- Rising platform of a robot's lift; a turntable with 1,000 kg rides on it, acting up to 180 off centre.
- Datum: turntable axis, top face; x astern, y right, in mm.
- Slewing ring on top: 304 to 356 across, twelve M8 on 328 from 15°, 6 mm dowels at 90° and 270°; teeth reach 456.
- Ball nuts, 42 below: (−250, 0), (165, ±180); flange 62, M6 on 51 at ±45° and ±90° from outward; 25 mm screws pass.
- Guide bushes, 42 below: (±95, ±225); spigot 33.6, M6 on 51 at ±40° and ±115°.
- Gearbox, 30 below: (−180, 180); pilot 50, four M5 on 70 from 45°.
- Skirt: six M5 on 604. Window: 228 across, three M4 on 204; a camera looks up the axis.
- Home sensor M12: radius 262, 155°. Switch flag, 27 below: (−45, 89), (−45, 115). Cable tie post, 8 below: M5 at (−256, 138).
- Nuts and bushes are tightened from above, even with the ring fitted.
- 2,000 yearly.

Seats at several depths, tied together by ribs, suit one casting. A356 in sand fits 2,000 a year and keeps the moving mass low.

The deck is 8 thick and 624 across. Under the slewing ring runs a girder 20 deep, from which 12 mm ribs reach out to nuts, guides and gearbox.

With the load 180 ahead, the front nut takes 345/415 × 9.81 = 8.2 kN. Its seat would tilt on the deck alone, so a keel 14 wide and 32 deep runs from it to a rim round the 120 mm camera eye. Two spokes from the rim to the girder brace the rear nuts.

All screws of nuts and bushes lie outside the ring's teeth, in counterbores, so a key reaches them from above. One ring dowel enters a reamed hole and the other a radial slot, which takes up error in their spacing. Walls have 2° of draft, and the seats are milled from below in one set-up.

The model, in FreeCAD:

```python
"""Carrier, lowered. Here z runs up from the floor, and the top face lies at z = 224."""

import FreeCAD as App
import Part
from FreeCAD import Vector
from math import atan2, cos, degrees, hypot, radians, sin, sqrt, tan

SIDES = (-1, 1)  # left and right, or front and rear
UP = Vector(0, 0, 1)


def polar(r, angle, centre=(0, 0)):
    return centre[0] + r * cos(radians(angle)), centre[1] + r * sin(radians(angle))


def ring(r, count, start=0, centre=(0, 0)):
    return [polar(r, start + 360 * k / count, centre) for k in range(count)]


def corners(dx, dy, centre=(0, 0)):
    return [(centre[0] + a * dx, centre[1] + b * dy) for a in SIDES for b in SIDES]


def bearing(spot):
    return degrees(atan2(spot[1], spot[0]))


def facing_out(spots, centres):
    """A pattern about each centre, turned so that its x points away from the origin."""
    return [polar(hypot(*spot), bearing(spot) + bearing(centre), centre) for centre in centres for spot in spots]


PITCH = {3: 0.5, 4: 0.7, 5: 0.8, 6: 1, 8: 1.25, 10: 1.5}
CLEAR = {3: 3.4, 4: 4.5, 5: 5.5, 6: 6.6, 8: 9, 10: 11}
RING_BOLTS = ring(164, 12, 15)
RING_DOWELS = ring(164, 2, 90)
MODULE = 3
RING_TEETH = 150
PINION_TEETH = 20
PINION_ANGLE = 135
PINION_AT = polar(MODULE * (RING_TEETH + PINION_TEETH) / 2, PINION_ANGLE)
HOME_R = 262
HOME_ANGLE = 155
HOME_AT = polar(HOME_R, HOME_ANGLE)
SKIRT_SCREWS = ring(302, 6, 30)
WINDOW_SCREWS = ring(102, 3, 60)
DRAFT = 2
KEEL_W = 14
FRONT_SCREW = -250
REAR_SCREW = 165
LIFT_SCREWS, POSTS = [(FRONT_SCREW, 0), (REAR_SCREW, -180), (REAR_SCREW, 180)], corners(95, 225)
NUT_FLANGE = 62
NUT_PCD = 51
CARRIER_R, CARRIER_Z, CARRIER_T, CARRIER_RIB_Z, CARRIER_EYE = 312, (182, 224), 8, 197, 120
CARRIER_KEEL_Z, EYE_RIM_W, EYE_RIM_Z = 184, 12, 194  # the keel behind the front nut, and the rim round the eye that it ends on
GUIDE_SPIGOT = 34
SCREW_WAY = 30
GEARBOX_PILOT = 50
GEARBOX_BOLTS = ring(35, 4, 45)
TURN_SEAT, TURN_BOLT_SEAT = 194, 215
SWITCH_AT = (-75, 115)
FLAG_FEET = [(-45, SWITCH_AT[1] - 13 + s * 13) for s in SIDES]
NUT_BOLTS, GUIDE_BOLTS = ([polar(NUT_PCD / 2, s * a) for a in angles for s in SIDES] for angles in ((45, 90), (40, 115)))
NUT_SCREWS, GUIDE_SCREWS = facing_out(NUT_BOLTS, LIFT_SCREWS), facing_out(GUIDE_BOLTS, POSTS)
TURN_BOLTS = [(PINION_AT[0] + u, PINION_AT[1] + v) for u, v in GEARBOX_BOLTS]
NUT_BOLT_SEAT = 208
RING_DOWEL = (6.03, 8, 5.8, 2)
DOWEL_SLOT = (2, 6.06)
CARRIER_CLAMPS = [polar(235, a) for a in (0, 155, 215)]  # holes by which the casting is screwed to its fixture
SENSOR_HOLE = 12.5
CARRIER_TIES = {"c1": (-256, 138, 125)}


def feet(ties):
    return [spot[:2] for spot in ties.values()]


CARRIER_TAPS = [(RING_BOLTS, 8, 17), (SKIRT_SCREWS + feet(CARRIER_TIES), 5, CARRIER_T + 2), (WINDOW_SCREWS, 4, CARRIER_T + 2)]
CARRIER_UNDER_TAPS = [(FLAG_FEET, 5, 12, CARRIER_RIB_Z)]


def outline(points):
    """An upright face, in the XZ plane, through (u, v) or (u, v, corner radius)."""
    spots = [Vector(p[0], 0, p[1]) for p in points]
    count = len(points)
    arcs, starts, ends = [], [], []
    for k, p in enumerate(points):
        corner = spots[k]
        if len(p) == 2:
            arcs.append(None)
            starts.append(corner)
            ends.append(corner)
            continue
        r = p[2]
        back = (spots[k - 1] - corner).normalize()
        ahead = (spots[(k + 1) % count] - corner).normalize()
        half = back.getAngle(ahead) / 2
        start = corner + back * (r / tan(half))
        end = corner + ahead * (r / tan(half))
        middle = corner + (back + ahead).normalize() * (r / sin(half) - r)
        arcs.append(Part.Arc(start, middle, end).toShape())
        starts.append(start)
        ends.append(end)
    edges = []
    for k in range(count):
        if arcs[k]:
            edges.append(arcs[k])
        edges.append(Part.LineSegment(ends[k], starts[(k + 1) % count]).toShape())
    return Part.Face(Part.Wire(edges))


def both_sides(half):
    """The points of one half, and the same mirrored across u = 0."""
    return [*half, *[(-p[0], *p[1:]) for p in reversed(half) if p[0]]]


def turned(points):
    return outline(points).revolve(Vector(0, 0, 0), UP, 360)


def at_spots(shape, spots):
    return [shape.translated(Vector(x, y, 0)) for x, y in spots]


def holes(spots, d, start, end):
    return [Part.makeCylinder(d / 2, end - start, Vector(x, y, start)) for x, y in spots]


def blind(spots, d, depth, core, deeper, z, way=-1):
    """Reamed or tapped holes, with the pilot drill's run-out and point under them; way is -1 down from z, 1 up from it."""
    end = depth + deeper
    profile = [(0, 0), (d / 2, 0), (d / 2, depth), (core / 2, depth), (core / 2, end), (0, end + 0.3 * core)]
    return at_spots(turned([(r, z + way * h) for r, h in profile]), spots)


def tapped(spots, d, depth, z, way=-1):
    return blind(spots, d, depth, round(d - PITCH[d] + 0.01, 1), 3 * PITCH[d], z, way)


def slot(spot, separation, width, z, depth):
    """A slot down from z, its length pointing away from the origin."""
    a, r = separation / 2, width / 2
    wire = Part.Wire([
        Part.LineSegment(Vector(-a, -r, 0), Vector(a, -r, 0)).toShape(),
        Part.Arc(Vector(a, -r, 0), Vector(a + r, 0, 0), Vector(a, r, 0)).toShape(),
        Part.LineSegment(Vector(a, r, 0), Vector(-a, r, 0)).toShape(),
        Part.Arc(Vector(-a, r, 0), Vector(-a - r, 0, 0), Vector(-a, -r, 0)).toShape(),
    ])
    tool = Part.Face(wire).extrude(Vector(0, 0, depth))
    tool.Placement = App.Placement(Vector(spot[0], spot[1], z - depth), App.Rotation(UP, bearing(spot)))
    return tool


def bosses(spots, d, top, low):
    """Drafted bosses that hang from a deck; d is across their free end."""
    root = d / 2 + (top - low) * tan(radians(DRAFT))
    boss = turned([(0, low), (d / 2, low), (root, top - 0.7, 3), (root + 4, top + 0.6), (root + 4, top + 1.5), (0, top + 1.5)])
    return at_spots(boss, spots)


def ribs(lines, top, low, width):
    """Drafted ribs that hang from a deck, each from one point to another."""
    half = width / 2 - (top - low) * tan(radians(DRAFT))
    profile = outline(both_sides([(half, low), (width / 2, top - 0.4, 3), (width / 2 + 3.2, top + 0.4), (width / 2 + 3.2, top + 1)]))
    made = []
    for a, b in lines:
        way = (b[0] - a[0], b[1] - a[1])
        rib = profile.extrude(Vector(0, hypot(*way), 0))
        rib.Placement = App.Placement(Vector(a[0], a[1], 0), App.Rotation(UP, bearing(way) - 90))
        made.append(rib)
    return made


def carrier_casting():
    """A round deck with a ring girder under the slewing ring, and ribs from it to the nuts, the guides and the turning drive; a keel and two spokes to the eye's rim keep the nuts' seats square."""
    low, under, top = CARRIER_Z[0], CARRIER_Z[1] - CARRIER_T, CARRIER_Z[1]
    girder, lean = hypot(*RING_BOLTS[0]), (top - under) * tan(radians(DRAFT))
    eye, rim_lean = CARRIER_EYE / 2, (under - EYE_RIM_Z) * tan(radians(DRAFT))
    casting = turned([(eye - lean, top), (CARRIER_R, top), (CARRIER_R, under), (girder + 5, under, 3), (girder + 4, CARRIER_RIB_Z - 1), (girder - 4, CARRIER_RIB_Z - 1),
                      (girder - 5, under, 3), (eye + EYE_RIM_W, under, 3), (eye + EYE_RIM_W - rim_lean, EYE_RIM_Z), (eye + rim_lean, EYE_RIM_Z)])
    lines = [(polar(eye + EYE_RIM_W / 2, bearing(spot)), polar(girder, bearing(spot))) for spot in LIFT_SCREWS[1:]]
    for spots, spread in ((LIFT_SCREWS, (-22, 22)), ([*POSTS, PINION_AT], (0,))):
        for x, y in spots:
            way = degrees(atan2(y, x))
            lines += [(polar(off, way + 90, polar(sqrt(girder**2 - off**2), way)), polar(off, way + 90, (x, y))) for off in spread]
    keel = [(LIFT_SCREWS[0], (-eye - EYE_RIM_W / 2, 0))]
    for rib in ribs(lines, under, CARRIER_RIB_Z, 12) + ribs(keel, under, CARRIER_KEEL_Z, KEEL_W):
        casting = casting.fuse(rib).removeSplitter()
    for spots, d, end in (
        (RING_BOLTS, 16, CARRIER_RIB_Z + 1),
        (LIFT_SCREWS + POSTS, NUT_FLANGE + 6, low),
        ([PINION_AT], 84, TURN_SEAT),
        (FLAG_FEET, 14, CARRIER_RIB_Z),
    ):
        casting = casting.fuse(bosses(spots, d, under, end)).removeSplitter()
    return casting


top = CARRIER_Z[1]
carrier = carrier_casting()
for spots, d in ((LIFT_SCREWS, SCREW_WAY), (POSTS, GUIDE_SPIGOT), ([PINION_AT], GEARBOX_PILOT), (NUT_SCREWS + GUIDE_SCREWS + CARRIER_CLAMPS, CLEAR[6]), (TURN_BOLTS, CLEAR[5]), ([HOME_AT], SENSOR_HOLE)):
    carrier = carrier.cut(holes(spots, d, *CARRIER_Z))
carrier = carrier.cut(holes(TURN_BOLTS, 10, TURN_BOLT_SEAT, top))
carrier = carrier.cut(holes(NUT_SCREWS + GUIDE_SCREWS, 11, NUT_BOLT_SEAT, top))
carrier = carrier.cut(blind(RING_DOWELS[:1], *RING_DOWEL, top))
carrier = carrier.cut(slot(RING_DOWELS[1], *DOWEL_SLOT, top, RING_DOWEL[1]))
for thread in CARRIER_TAPS:
    carrier = carrier.cut(tapped(*thread, top))
for thread in CARRIER_UNDER_TAPS:
    carrier = carrier.cut(tapped(*thread, way=1))

result = carrier
Part.show(result)
```
